A benchtop controller with mains inside needs a cover for its top and sides that also steadies the top of its rear wall. The chassis is 228.4 mm wide; with y from the cover's front edge and z from the underside, its front wall stands at y = 2 and is 79 high, and its rear wall's outer face is at y = 184.5 and is 76.5 high. M3 threads wait on each side at y/z 12/8, 12/60 and 174/8, and in the rear wall at z = 69, 80 mm either side of the middle; an M4 earth stud goes in the left side at 142/66. A tug on the air inlet can put 60 N on one rear screw, 15 W of heat must escape, no 12 mm test finger may enter, and 2,000 are needed a year.

Three folds in one 1.5 mm galvanised sheet give a top, two sides and a rear lip; it is turret punched and powder coated.

- Inside it is 229 mm wide and 79.5 high, so it clears the chassis by 0.3 mm a side and 0.5 mm on top, before the coats.
- It is 186 mm deep, so its front edge stands 2 mm ahead of the front wall and shields that wall's edges.
- The lip is 18 mm high and lies flat on the rear wall. At 60 N, 8 mm below the bend, a strip 20 mm wide sees 60 × 8 / 7.5 = 64 MPa. Reliefs at its ends let it fold last, between the sides.
- Seven slots a side, 3 × 32 mm, open about 1,300 mm² in all and keep fingers out. The webs between them are 4 mm.
- Screw holes are 4 mm for M3, to take up the scatter of the folds.

The model, in FreeCAD:

```python
"""Cover."""

import FreeCAD as App
import Part
from FreeCAD import Vector

CASE_W, CASE_D, CASE_H = 232, 186, 81
T, COVER_R = 1.5, 2.5  # sheet, and inside radius
RELIEF = 2
LIP_H, LIP_SCREWS = 18, [(-80, 69), (80, 69)]  # two screws through the lip hold the top of the rear wall
LIP_HALF = CASE_W / 2 - T - COVER_R - RELIEF
SCREW_Y, SCREW_LOW, SCREW_HIGH, COVER_HOLE = 12, 8, 60, 4
COVER_SCREWS = [(SCREW_Y, SCREW_HIGH), (SCREW_Y, SCREW_LOW), (CASE_D - SCREW_Y, SCREW_LOW)]  # those on the left
VENTS, VENT_PITCH, VENT_L, VENT_W, VENT_Y, VENT_Z = 7, 7, 32, 3, 148, 29  # those on the left
M4 = 4
COVER_STUD = (142, 66)

X = Vector(1, 0, 0)
LEFT = -CASE_W / 2


def cover_block(width, height, radius):
    """A block with its two long top edges rounded."""
    block = Part.makeBox(width, CASE_D, height, Vector(-width / 2, 0, 0))
    edges = [
        e for e in block.Edges
        if e.CenterOfMass.z > height - 1 and abs(e.CenterOfMass.x) > 1
    ]
    return block.makeFillet(radius, edges)


def lip_block(depth, height, radius):
    """A block with its rear top edge rounded."""
    block = Part.makeBox(
        2 * LIP_HALF, depth, height, Vector(-LIP_HALF, CASE_D / 2, CASE_H - LIP_H)
    )
    edges = [
        e for e in block.Edges
        if e.CenterOfMass.z > CASE_H - LIP_H + height - 1
        and e.CenterOfMass.y > CASE_D / 2 + depth - 1
    ]
    return block.makeFillet(radius, edges)


def vent(y, z):
    """An upright slot through both sides."""
    r = VENT_W / 2
    h = (VENT_L - VENT_W) / 2
    a = Vector(LEFT, y + r, z - h)
    b = Vector(LEFT, y + r, z + h)
    c = Vector(LEFT, y - r, z + h)
    d = Vector(LEFT, y - r, z - h)
    wire = Part.Wire([
        Part.LineSegment(a, b).toShape(),
        Part.Arc(b, Vector(LEFT, y, z + h + r), c).toShape(),
        Part.LineSegment(c, d).toShape(),
        Part.Arc(d, Vector(LEFT, y, z - h - r), a).toShape(),
    ])
    return Part.Face(wire).extrude(Vector(CASE_W, 0, 0))


inside = cover_block(CASE_W - 2 * T, CASE_H - T, COVER_R)
cover = cover_block(CASE_W, CASE_H, COVER_R + T).cut(inside)
corners = [
    e for e in cover.Edges
    if e.CenterOfMass.z < 0.01 and abs(e.CenterOfMass.y - CASE_D / 2) > 1
]
cover = cover.makeFillet(T, corners)

holes = [Part.makeCylinder(COVER_HOLE / 2, CASE_W, Vector(LEFT, y, z), X) for y, z in COVER_SCREWS]
holes += [vent(VENT_Y + (i - (VENTS - 1) / 2) * VENT_PITCH, VENT_Z) for i in range(VENTS)]
holes.append(Part.makeCylinder(M4 / 2, T, Vector(LEFT, *COVER_STUD), X))
cover = cover.cut(holes)

# bend reliefs
relief_x, relief_y = LIP_HALF + RELIEF, T + COVER_R + RELIEF
cover = cover.cut(
    Part.makeBox(
        2 * relief_x, 2 * relief_y, 4 * T, Vector(-relief_x, CASE_D - relief_y, CASE_H - 2 * T)
    )
)

# rear lip
lip_inside = lip_block(CASE_D / 2 - T, LIP_H - T, COVER_R)
lip = lip_block(CASE_D / 2, LIP_H, COVER_R + T).cut(lip_inside)
cover = cover.fuse(lip).removeSplitter()
cover = cover.cut([
    Part.makeCylinder(COVER_HOLE / 2, T, Vector(x, CASE_D, z), Vector(0, -1, 0))
    for x, z in LIP_SCREWS
])

result = cover
Part.show(result)
```
